For a passive prosthetic hand we need the little finger's end segment, 50 a year. It helps to steady things like a bottle but never carries a bucket. It hinges on a tongue 7.5 mm wide with a rounded end of 6 mm radius, and turns from straight to 90 degrees, with a firm stop at both ends. At the back the tongue reaches 7 mm from the pivot's axis and has a shoulder 4.5 mm beyond that axis, toward the fingertip, for the stop at straight.

The pin is 4 mm across and 14 mm long over all. It clamps the segment with 195 N on two friction washers, each 10 mm across, whose outer faces are 7 mm apart. They lie in seats 10.5 mm across and 0.75 mm deep in the tongue's flanks, open toward the fingertip so that the fork can slide on. On one side a shim, two disc springs and the pin's head take up 2.2 mm; on the other sits a thin M4 nut, 7 mm across flats. A rubber pad 7 × 14 × 2 mm goes on the gripping side. The segment should look like the end of a finger, and will be washed often.

This small piece has a fork, a nut pocket and a pad recess, so it is printed in nylon powder, lying on its back, and its pivot hole is reamed.

It is 24 mm long from the joint, enough for the fork and the 14 mm pad behind a rounded end. It tapers from 13.4 × 15.4 mm to 10.2 × 10 mm.

The short pin leaves only 1.3 mm of cheek between the disc springs and the washer. That is enough, because the 10 mm boss behind it is wider than the 8 mm shim in front, so the nylon is squeezed and not bent: 195 N on about 37 mm² is 5 MPa.

The slot is 8 mm wide. Its roof, arched at the back, meets the tongue across its width at both ends of the travel. The pad sits in a recess with 0.15 mm of room all round. On the back the end is stepped down on both sides of a raised nail 6 mm wide, for looks. The nail grows out of the skin behind it. A step that ran on behind the nail, 0.7 mm wide and about 3 mm deep, would be a slit where dirt stays in spite of washing.

CAD program (build123d, mm):

```python
"""Little tip. Its end is stepped down on both sides of a raised nail."""

import functools
import math
from collections import namedtuple
from build123d import *

M3_HEAD = 5.5
M3_COUNTERBORE = 6.3
NUT_FLATS = 7
Finger = namedtuple("Finger", "x z lean link tip widths depths spans hook")  # widths and depths at the base, the middle joint and the tip
SHORT_SPAN = 14
SPAN = 16
LITTLE = Finger(-41.4, 86, -5.7, 32.5, 24, (14.8, 13.4, 10.2), (16, 15.4, 10), (SHORT_SPAN, SHORT_SPAN), 0)
FINGER_RANGE, FINGER_EDGE_R, FINGER_END_R, FINGER_Y, FINGER_CURL = 90, 4, 3.7, -0.5, 1
CHEEK = 4.6
CHEEK_RELIEF = [(2, -CHEEK - 1), (10, -CHEEK - 1), (10, 1.5)]  # y, z
TONGUE_BACK = 7
STOP = 4.5
SLOT_WIDE, ARCH_R = 8, 2.3  # the tongue's shoulder has the slot's own arch, so the stop bears across its whole width
HUB_R, HUB_GAP, HUB_WIDE = 6, 0.3, 6
MOUTH_DEEP, MOUTH_FLARE = 3.2, 4  # the bevel round the slot on the finger's back
NAIL_LONG, NAIL_WIDE, NAIL_ROOT, NAIL_FLOOR = 8.5, 6, 1, -3.1  # the root runs back into the skin, so that no slit behind the nail holds dirt
PAD_WIDE, PAD_LONG, PAD_THICK, PAD_CORNER_R, PAD_GAP, PAD_FLOOR, PAD_FROM_END = 7, 14, 2, 3, 0.15, 5.4, 9.8  # rubber, on the four fingertips
PIVOT_BORE = 4.1
PIN_HEAD_HIGH = 1
BRAKE_D = 10
BRAKE_THICK = 0.5
CUP_D = 8
CUP_FITTED = 0.45
SHIM_THICK = 0.3
STACK, STACK_ROOM, NUT_ROOM, NUT_SLOT = SHIM_THICK + 2 * CUP_FITTED + PIN_HEAD_HIGH, 0.3, 0.2, 2.6
CATCH_R, CATCH_LAND, HOOK_OVER = 10.5, 22, 5  # the tooth's radius, the degrees of its crest, and the degrees from the click to the stop
CATCH_ROOT_R = 2.5
CATCH_FRONT = 7  # the palm side of a toothed tongue, on which the hooked tip stops
BOLT_WIDE = 6.5
BOLT_THICK = 5
BOLT_EDGE_R = 0.8
BOLT_TAIL = 22
BOLT_PLAY = 0.2
BOLT_TRAVEL = 3
KNOB_Z = 17
SCOOP_R = 12
SCOOP_FLOOR = 4.8
SCOOP_Y = -3.6
BOLT_SPRING_D = 3.2
BOLT_SPRING_FITTED = 10


def polar(radius, angle):
    return radius * math.cos(math.radians(angle)), radius * math.sin(math.radians(angle))


def facing_palm(x, y, z):
    """A plane on the palm's side of the hand, looking out of it."""
    return Plane((x, y, z), x_dir=(1, 0, 0), z_dir=(0, 1, 0))


def finger_pad_place(finger):
    return Location(facing_palm(0, PAD_FLOOR, finger.tip - PAD_FROM_END))


def bar(rows, edge_r, end_r=0):
    """A segment's skin through rows of z, width, depth, y and, if it is off centre, x; end_r rounds its far end."""
    with BuildPart() as skin:
        for z, width, depth, y, *x in rows:
            with BuildSketch(Plane((sum(x), y, z))):
                RectangleRounded(width, depth, edge_r)
        loft()
        if end_r:
            fillet(skin.faces().sort_by(Axis.Z)[-1].edges(), end_r)
    return skin.part


def catch_plan(gap=0):
    """Only for fingers that lock as a hook, which this one doesn't: the tooth on the tongue, with a crest, and a ramp that leaves the hub at a tangent"""
    crest, hub = CATCH_R + gap, HUB_R + gap
    first, last = 0 if gap else math.degrees(math.acos(CATCH_ROOT_R / CATCH_R)), 90 + CATCH_LAND
    with BuildSketch() as plan:
        with BuildLine():
            arc = CenterArc((0, 0), crest, first, last - first)
            Polyline(arc @ 1, polar(hub, last + math.degrees(math.acos(hub / crest))), (0, 0), arc @ 0)
        make_face()
    return plan.sketch


@functools.cache
def fork(span, travel=FINGER_RANGE, hub=HUB_WIDE, hooded=False, blind=False, toothed=False):
    """What a fork leaves out: the slot round the hub, arched and bevelled at the back or else hooded, less a boss for each friction washer;
    the pin's bore; a pocket for its head and springs, and one for its nut, which slides in under the skin of a blind cheek."""
    sweep, floor = catch_plan(HUB_GAP), span / 2 - STACK
    with BuildPart() as room:
        with BuildSketch(Plane.YZ):
            Circle(HUB_R + HUB_GAP)
            Rectangle(2 * (HUB_R + HUB_GAP), SPAN, align=(Align.CENTER, Align.MAX))
            with Locations(Rot(0, 0, travel - 90) * Pos(0, CATCH_FRONT if toothed else HUB_R)):
                Rectangle(SPAN, 24, align=(Align.MIN, Align.MAX))
            if toothed:
                add(sweep, rotation=HOOK_OVER)
        extrude(amount=(hub + SLOT_WIDE - HUB_WIDE) / 2, both=True)
        if not hooded:
            for y, flare in [(0, 0), (-TONGUE_BACK, 0), (-TONGUE_BACK - MOUTH_DEEP, MOUTH_FLARE)]:
                with BuildSketch(Plane.XZ.offset(-y)):
                    with Locations((0, STOP + flare)):
                        RectangleRounded(SLOT_WIDE + 1.6 * flare, 24, ARCH_R + flare, align=(Align.CENTER, Align.MAX))
            loft(ruled=True)
        with BuildSketch(Plane.YZ.offset(hub / 2 + BRAKE_THICK), Plane.YZ.offset(-hub / 2 - BRAKE_THICK - 1)):
            Circle(BRAKE_D / 2)
        extrude(amount=1, mode=Mode.SUBTRACT)
        with Locations(Plane.YZ):
            Cylinder(PIVOT_BORE / 2, 2 * floor)
        with BuildSketch(Plane.YZ.offset(floor)):
            Circle((CUP_D + STACK_ROOM) / 2)
            Rectangle(CUP_D + STACK_ROOM, SPAN, align=(Align.CENTER, Align.MAX))
        extrude(amount=2 * STACK)
        with BuildSketch(Plane.YZ.offset(-floor)):
            RegularPolygon((NUT_FLATS + NUT_ROOM) / 2, 6, major_radius=False, rotation=30 * blind)
            if blind:
                Rectangle(NUT_FLATS + NUT_ROOM, SPAN, align=(Align.CENTER, Align.MAX))
        extrude(amount=-NUT_SLOT if blind else -2 * STACK)
    return room.part


def tip_travel(finger):
    return finger.hook + HOOK_OVER if finger.hook else FINGER_RANGE


def bolt_room():
    """Only for fingers that lock as a hook, which this one doesn't: room for a sliding bolt, with its round-cornered pocket, the spring's bore, and a scoop and a slot for the knob, which stops the bolt"""
    first, last = KNOB_Z + (M3_COUNTERBORE - M3_HEAD) / 2, KNOB_Z + BOLT_TRAVEL
    middle = (first + last) / 2
    with BuildPart() as room:
        with BuildSketch(Plane.XY.offset(STOP)):
            RectangleRounded(BOLT_WIDE + 2 * BOLT_PLAY, BOLT_THICK + 2 * BOLT_PLAY, BOLT_EDGE_R + BOLT_PLAY)
        extrude(amount=BOLT_TAIL + BOLT_TRAVEL - STOP)
        with Locations((0, 0, STOP)):
            Cylinder(BOLT_SPRING_D / 2 + BOLT_PLAY, BOLT_TAIL + BOLT_SPRING_FITTED - STOP, align=(Align.CENTER, Align.CENTER, Align.MIN))
        with BuildSketch(Plane.YZ.offset(BOLT_WIDE / 2)):
            with Locations((0, middle)):
                SlotCenterToCenter(last - first, M3_COUNTERBORE, rotation=90)
        extrude(amount=SPAN / 2)
        with Locations(facing_palm(SCOOP_FLOOR + SCOOP_R, SCOOP_Y, middle)):
            Cylinder(SCOOP_R, SPAN, align=(Align.CENTER, Align.CENTER, Align.MIN))
    return room.part


def pad_plan(gap=0):
    with BuildSketch() as plan:
        RectangleRounded(PAD_WIDE + 2 * gap, PAD_LONG + 2 * gap, PAD_CORNER_R + gap)
    return plan.sketch


def finger_tip(finger):
    (_, wide, narrow), (_, deep, shallow) = finger.widths, finger.depths
    rows = [(-CHEEK, wide, deep, FINGER_Y), (finger.tip / 2, (wide + narrow) / 2 + 0.2, deep - 1.8, FINGER_Y / 2), (finger.tip, narrow, shallow, FINGER_CURL)]
    skin, seat, pocket = bar(rows, FINGER_EDGE_R, FINGER_END_R), pad_plan(PAD_GAP), bolt_room()
    room = fork(finger.spans[1], tip_travel(finger), toothed=finger.hook > 0)
    with BuildPart() as tip:
        add(skin)
        with BuildSketch(Plane.YZ):
            Polygon(*CHEEK_RELIEF, align=None)
        extrude(amount=wide, both=True, mode=Mode.SUBTRACT)
        add(room, mode=Mode.SUBTRACT)
        if finger.hook:
            add(pocket, mode=Mode.SUBTRACT)
        with BuildSketch(finger_pad_place(finger)):
            add(seat)
        extrude(amount=2 * PAD_THICK, mode=Mode.SUBTRACT)
    return tip.part


plain, start, deep = finger_tip(LITTLE), LITTLE.tip - NAIL_LONG, LITTLE.depths[2]
with BuildPart() as tip:
    add(plain)
    with BuildSketch(Plane.XZ.offset(-NAIL_FLOOR)):
        with Locations((0, start)):
            Rectangle(LITTLE.widths[0], 2 * NAIL_LONG, align=(Align.CENTER, Align.MIN))
        with Locations((0, start - NAIL_ROOT)):
            Rectangle(NAIL_WIDE, 2 * NAIL_LONG, align=(Align.CENTER, Align.MIN), mode=Mode.SUBTRACT)
    extrude(amount=deep, mode=Mode.SUBTRACT)

result = tip.part
```
